Three sprung drives per machine, 600 a year in all, each need a piece that passes a spring's force to an M10 bolt and keeps the spring straight.

The bolt runs through the spring's middle, its hexagon head (16 across flats) at the outer end. The spring's other end bears on a steel lug with a 13 mm hole for the bolt. Fitted length is 60. Two springs must suit the same piece: 24 outside and 17 inside, up to 470 N; and 21 outside and 16 inside, about 150 N.

With the smaller spring, the piece must also end the lug's movement after 2 mm, taking about 430 N in a stall. That lug swings about a pivot 124 mm from the bolt's axis. With the larger, the lug needs 1.9 mm of free movement. Room around the spring is 35 mm across. Dusty, never wet.

One flanged sleeve does all three tasks: the flange seats the spring, the sleeve guides it, and the sleeve's end is the stop. It is a simple round piece, so it is turned and drilled from S235 bar, then zinc-plated.

The sleeve is 58 long under the flange. Against a fitted length of 60 that leaves the 2 mm asked for, and just clears the other drives' 1.9 mm. Its 15 mm outside leaves 0.5 mm a side in the smaller spring and 1 mm in the larger. The 10.5 mm bore slides over the bolt.

At the stop, the lug has swung by 2 / (124 + 7.5) rad, or 0.9°, so it meets the sleeve's far edge first, not the whole ring from 13 to 15 mm. At S235's yield of 235 MPa, 430 / 235 = 1.8 mm² carries the load, out of the ring's 44 mm²: the edge beds in by about 0.01 mm and holds. The flange, 28 across and 4 thick, reaches 2 mm beyond the larger spring and gives the bolt head a full seat. It is faced last, so it stands square to the bore.

The model, in CadQuery:

```python
"""Spring guide. Seats and guides a spring; with the smaller spring, its sleeve also ends the lug's movement."""

import cadquery as cq

MESH_SPRING = 60
MESH_SEAT = 4
SLEEVE_BORE = 10.5
SLEEVE_D = 15
SLEEVE_FLANGE = 28
MESH_GAP = 2

bore = SLEEVE_BORE
outside = SLEEVE_D
length = MESH_SPRING - MESH_GAP
flange = SLEEVE_FLANGE
t = MESH_SEAT

bush = (
    cq.Workplane("XY")
    .circle(flange / 2)
    .circle(bore / 2)
    .extrude(t)
    .union(cq.Workplane("XY").circle(outside / 2).circle(bore / 2).extrude(-length))
)

result = bush
```
